Wall behind the nose of a benchtop CNC router, carrying its front-to-rear drive. Indoors, dusty; 60 a year. Datum: centre line, bench, rear face; (x, height) in mm, pairs level.
- Behind: two rail bars, 40 wide, at (±270, 16), two M6 18 apart with a 5 dowel between; three beams at (0, ±185; 89), two M6 18 apart.
- Ball screw (0, 46): 21 lock nut passes, bearing flange on two M5 43 apart, stall thrust 2,770 N.
- Stepper (−70, 46): pilot 38.1, M5 on 47.14 square, 3 mm belt take-up.
- Buffers M6 (±307, 72). M4: floor tabs (±21.5, 22), switch bracket (290.5; 51, 72), earth (150, 72).
- Sockets (115, 42), (198, 42): 58 × 16 shrouds, M3 68 apart.
- Grommets 25 (−160, 31), 10 (312, 22); cable clips M5 (40, −100), 20 forward, height 6.
- Side panels ±348: M6 21 forward, heights 22, 94; rims reach in to ±329, heights 2 to 4 and 112 to 114.
- Room: 34 forward; below 99 within ±313.

Nearly everything here is a hole in one plane, so a laser-cut sheet puts most of them in place in one operation. I use 4 mm S235, thick enough to tap M3 for the sockets and M5 for the cable clips.

The screw's thrust bends the wall between its fixings. A 32 mm flange folded forward along the bottom stiffens it and gives the cable clips their seat. It is 488 mm long and ends 6 mm short of the rail bars, with relief slots at its ends. Two more folds make ears, 32 mm deep and 96 high, against the side panels; they take M6 clinch nuts.

The motor's pilot and screw holes are slots with 3 mm of travel, to tighten the belt. The dowel holes are 5.03 mm and made in a jig, because they locate the rail bars; the M6 holes beside them have clearance. The screw's passage is 23 mm, so the lock nut goes through. The plate is powder coated, but paint would insulate the earth and close the dowel holes. So these stay masked: a 12 mm circle round the earth hole on the front, the seats of the screw heads that earth the bars, beams and floor, a 58 × 40 patch on the rear, round the screw's passage, for the bearing and its whole flange, the dowel holes and the threads. Paint under the flange alone would lift it off the bearing and leave that loose.

The part in build123d (millimetres):

```python
"""End plate. A wall behind the nose that carries the rail beds, the bearers, the Y drive and the drawer's sockets.

x runs to the right as seen from the front, y up from the bench and z forward from the rear face.
"""

from dataclasses import dataclass
from build123d import *

SKIN = 2  # covers
FRAME = 3  # rear panel
STOUT = 4  # end plate and brackets
PLATE = 10  # uprights, cross member, carriage and slide
CLEAR = {3: 3.4, 4: 4.5, 5: 5.5, 6: 6.6, 8: 9}
CLINCH = {3: (4.2, 6.3, 1.5), 4: (5.4, 7.9, 2), 6: (8.7, 11, 4)}  # self-clinching nuts: hole, body, height
DOWEL_FREE = 5.03
WIDTH, LENGTH = 700, 685
BASE_LOW, BASE_TOP = 2, 114
BASE_MID = (BASE_TOP + BASE_LOW) / 2
INSIDE = WIDTH / 2 - SKIN  # inner faces of the side panels
RIM = 21
CORNER_Y = (21, 51, LENGTH - 51, LENGTH - 21)  # side panel screws
CORNER_Z = (BASE_MID - 36, BASE_MID + 36)
EAR_HEIGHT = 96  # end flanges that take those screws
END_Y, END_FLANGE, END_EAR = 72, 32, 32  # end plate behind the nose; its flange and the middle bearer carry the Y thrust
REAR_Y = LENGTH - FRAME
FLANGE_SHORT, RELIEF_PAST = 6, 1.5  # that flange ends short of the rail beds; reliefs reach past their bends
TUBE_H = 20
TUBE_LENGTH = REAR_Y - END_Y
PLUG_PITCH = 18
FOOT_H = 10
RAIL_BED_W = 40
RAIL_BED_H = 12
RAIL_X, RAIL_BED_Z = 270, FOOT_H + RAIL_BED_H / 2
STRIP_H = 15
BED_LOW = BASE_TOP - STRIP_H
BEARER_X, BEARER_Z = 185, BED_LOW - TUBE_H / 2
RAIL_CENTRE = 25
OPEN_W = 45
OPEN_H = 33
OPEN_CENTRE = 20
BUFFER_H = 20
BUFFER_X = 307
Y_RANGE = (-95, 345)
FOOT_Y = (END_Y + BUFFER_H - Y_RANGE[0], REAR_Y - BUFFER_H - Y_RANGE[1])  # cross member and the uprights' feet
CROSS_Y = sum(FOOT_Y) / 2
RAIL_Z = FOOT_H + RAIL_BED_H
CROSS_LOW = RAIL_Z + RAIL_CENTRE + OPEN_CENTRE
Y_NUT_Y = CROSS_Y + 30  # middle of the Y nut's housing
FLANGE_T = 10
FLANGE_FLATS = 40
HOUSING_L = 20
HOUSING_CENTRE = 21
BEARING_PITCH = 43
PASSAGE = 23  # for the lock nut
LOCK_THREAD = 11
MOTOR_PITCH = 47.14
MOTOR_SLIDE, PILOT_SLOT, MOTOR_SLOT = 3, 38.5, 5.6  # tightens the belt
SHORT_BELT = 70


@dataclass(frozen=True)
class Drive:
    """A ball screw between two plates, and the motor beside it."""

    origin: Vector  # on the axis, where the fixed bearing's flange seats
    along: Vector
    span: float  # to the floating bearing's plate
    walls: tuple  # what the screws of the fixed and of the floating flange pass through
    to_motor: Vector
    motor_seat: float  # behind the origin
    leads: Vector  # the side where the motor's cable leaves
    pulley: float  # from the origin to the hubs
    lugs: Vector  # the way the bearing flanges lie
    seat: Vector  # from the axis to the nut housing's seat
    nut: float  # from the origin to the nut housing
    nut_turn: float = 0  # at 0 the nut's grease nipple faces away from the seat and points to the floating end

    def on_screw(self, distance, across=None, back=False):
        return place(self.origin + self.along * distance, -self.along if back else self.along, across or self.to_motor)

    def on_motor(self, distance, across=None):
        return place(self.origin + self.to_motor + self.along * distance, -self.along, across or self.to_motor)

    @property
    def nut_place(self):
        return self.on_screw(self.nut, self.seat.cross(self.along))

    @property
    def grease_place(self):
        return self.nut_place * Rot(0, 0, self.nut_turn) * place((0, -FLANGE_FLATS / 2, -FLANGE_T / 2), -REAR, UP) * Rot(0, 0, self.nut_turn)

    @property
    def motor_place(self):
        return self.on_motor(-self.motor_seat, self.leads)


Y_DRIVE = Drive(
    Vector(0, END_Y, CROSS_LOW - HOUSING_CENTRE), Vector(0, 1, 0), TUBE_LENGTH, (STOUT, FRAME),
    Vector(-SHORT_BELT, 0, 0), 0, Vector(-1, 0, 0), LOCK_THREAD,
    Vector(1, 0, 0), Vector(0, 0, 1), Y_NUT_Y - HOUSING_L / 2 - END_Y)
PAN_X = (31, RAIL_X - RAIL_BED_W / 2)
PAN_TAB_SCREW = (21.5, 22)
DOCK = (54, 12)
DOCK_PITCH = 68
DOCK_X = {"24 V": 115, "mains": 198}
DOCK_Z = 42
FRAME_EARTH = (150, 72)
GROMMET, END_GROMMET, SMALL_GROMMET, SENSOR_GROMMET = (25, 19), (-160, 31), (10, 4), (312, 22)  # hole and bore, and their places
NOSE_CLIPS = [(40, 52), (-100, 52)]
SENSOR_GAP = 1.5
BRACKET_SCREWS = (-36, -15)
SENSOR_BACK = 3.5
Y_BRACKET = (RAIL_X + OPEN_W / 2 + SENSOR_GAP - SENSOR_BACK, CROSS_LOW - OPEN_H + 2)
RIGHT, REAR, UP = Vector(1, 0, 0), Vector(0, 1, 0), Vector(0, 0, 1)


def place(origin, z=(0, 0, 1), x=None):
    return Location(Plane(origin, z_dir=z, x_dir=x))


def grid(pitch, centre=(0, 0)):
    """The corners of a rectangle."""
    return [(centre[0] + a * pitch[0] / 2, centre[1] + b * pitch[1] / 2) for a in (-1, 1) for b in (-1, 1)]


def pair(centre, pitch, angle=0):
    """Two points about a centre, on a line at that angle."""
    half = Vector(pitch / 2, 0).rotate(Axis.Z, angle)
    return [(centre[0] + s * half.X, centre[1] + s * half.Y) for s in (-1, 1)]


def band(corners, t):
    """Section of a folded sheet with an inside radius of one thickness; it lies left of its outside corners."""
    outer = [Vector(*p) for p in corners]
    left = [(b - a).normalized().rotate(Axis.Z, 90) for a, b in zip(outer, outer[1:])]
    inner = [p + (m + n) * (t / (1 + m.dot(n))) for p, m, n in zip(outer, [left[0], *left], [*left, left[-1]])]
    with BuildSketch() as section:
        with BuildLine():
            FilletPolyline(*outer, radius=2 * t)
            FilletPolyline(*inner, radius=t)
            Line(outer[0], inner[0])
            Line(outer[-1], inner[-1])
        make_face()
    return section.sketch


def flange(start, end, height, t, down=False, corner=2):
    """A flange folded up (or down) from a web that lies left of start to end; that line is its outer face."""
    a, b = Vector(*start), Vector(*end)
    along = (b - a).normalized()
    inward = along.rotate(Axis.Z, 90)
    section = band([(0, height), (0, 0), (2 * t + 0.5, 0)], t)
    root = Plane(b + UP * t, x_dir=inward, z_dir=-along) if down else Plane(a, x_dir=inward, z_dir=along)
    with BuildPart() as folded:
        extrude(root * section, amount=(b - a).length, dir=root.z_dir)
        if corner:
            fillet(folded.edges().group_by(Axis.Z)[0 if down else -1].filter_by(lambda e: abs(e.length - t) < 0.01), corner)
    return folded.part


def motor_slots(centre, angle):
    """Pilot and screw slots of a NEMA 23 motor, which slides along its belt."""
    with BuildSketch() as slots:
        with Locations(centre):
            SlotCenterToCenter(MOTOR_SLIDE, PILOT_SLOT, rotation=angle)
        with Locations(*grid((MOTOR_PITCH, MOTOR_PITCH), centre)):
            SlotCenterToCenter(MOTOR_SLIDE, MOTOR_SLOT, rotation=angle)
    return slots.sketch


def reliefs(points, t):
    """Round-ended slots, upright, that reach past a bend; each point is on the flange's outer face."""
    with BuildSketch() as slots:
        with Locations(*points):
            SlotOverall(2 * (2 * t + RELIEF_PAST + t / 2), t, rotation=90)
    return slots.sketch


RAIL_ENDS, BEARER_ENDS = pair((0, RAIL_BED_Z), 2 * RAIL_X), [(s * BEARER_X, BEARER_Z) for s in (-1, 0, 1)]
TUBE_SCREWS = [p for end in RAIL_ENDS + BEARER_ENDS for p in pair(end, PLUG_PITCH)]
Y_SCREW_AT = (0, Y_DRIVE.origin.Z)
Y_BUFFERS = [(x, CROSS_LOW + PLATE / 2) for x in (-BUFFER_X, BUFFER_X)]
Y_BRACKET_SCREWS = [(Y_BRACKET[0], Y_BRACKET[1] - z) for z in BRACKET_SCREWS]
EAR_Z = (BASE_MID - EAR_HEIGHT / 2, BASE_MID + EAR_HEIGHT / 2)
LOWER_FLANGE_X, WEB_LOW = PAN_X[1] - FLANGE_SHORT, BASE_LOW + 1
PAN_TAB_SCREWS = pair((0, PAN_TAB_SCREW[1]), 2 * PAN_TAB_SCREW[0])
DOCKS = [(x, DOCK_Z) for x in DOCK_X.values()]
DOCK_SCREWS = [p for dock in DOCKS for p in pair(dock, DOCK_PITCH)]
NOSE_CLIP_HOLES = [(x, BASE_LOW, END_Y - y) for x, y in NOSE_CLIPS]
Y_MOTOR_AT = (Y_DRIVE.to_motor.X, Y_DRIVE.origin.Z)

bend, side, top = 2 * STOUT, WIDTH / 2 - RIM + 1, BED_LOW - 1
half = [(LOWER_FLANGE_X, BASE_LOW + bend), (LOWER_FLANGE_X, WEB_LOW), (side - 4, WEB_LOW), (side - 4, EAR_Z[0]), (INSIDE - bend, EAR_Z[0]),
        (INSIDE - bend, EAR_Z[1]), (side, EAR_Z[1]), (side, top)]
slots = motor_slots(Y_MOTOR_AT, 0)
notches = reliefs([(s * (LOWER_FLANGE_X + STOUT / 2), BASE_LOW) for s in (-1, 1)], STOUT)
with BuildPart() as plate:
    with BuildSketch():
        Polygon(*half, *[(-x, z) for x, z in half[::-1]], align=None)
        add([slots, notches], mode=Mode.SUBTRACT)
        for points, d in ((TUBE_SCREWS + Y_BUFFERS, CLEAR[6]), ([Y_SCREW_AT], PASSAGE), (pair(Y_SCREW_AT, BEARING_PITCH), CLEAR[5]), (RAIL_ENDS, DOWEL_FREE),
                          (Y_BRACKET_SCREWS + PAN_TAB_SCREWS + [FRAME_EARTH], CLEAR[4]), (DOCK_SCREWS, 3),
                          ([END_GROMMET], GROMMET[0]), ([SENSOR_GROMMET], SMALL_GROMMET[0])):
            with Locations(*points):
                Circle(d / 2, mode=Mode.SUBTRACT)
        with Locations(*DOCKS):
            RectangleRounded(DOCK[0] + 6, DOCK[1] + 6, 2, mode=Mode.SUBTRACT)
    extrude(amount=STOUT)
    add(flange((-LOWER_FLANGE_X, BASE_LOW), (LOWER_FLANGE_X, BASE_LOW), END_FLANGE, STOUT))
    add(flange((INSIDE, EAR_Z[0]), (INSIDE, EAR_Z[1]), END_EAR, STOUT))
    add(flange((-INSIDE, EAR_Z[1]), (-INSIDE, EAR_Z[0]), END_EAR, STOUT))
    with Locations(*[place((x, z, END_Y - CORNER_Y[1]), RIGHT) for x in (-INSIDE, INSIDE) for z in CORNER_Z]):
        Hole(CLINCH[6][0] / 2, bend)
    with Locations(*[place(p, REAR) for p in NOSE_CLIP_HOLES]):
        Hole(5 / 2, bend)

result = plate.part
```
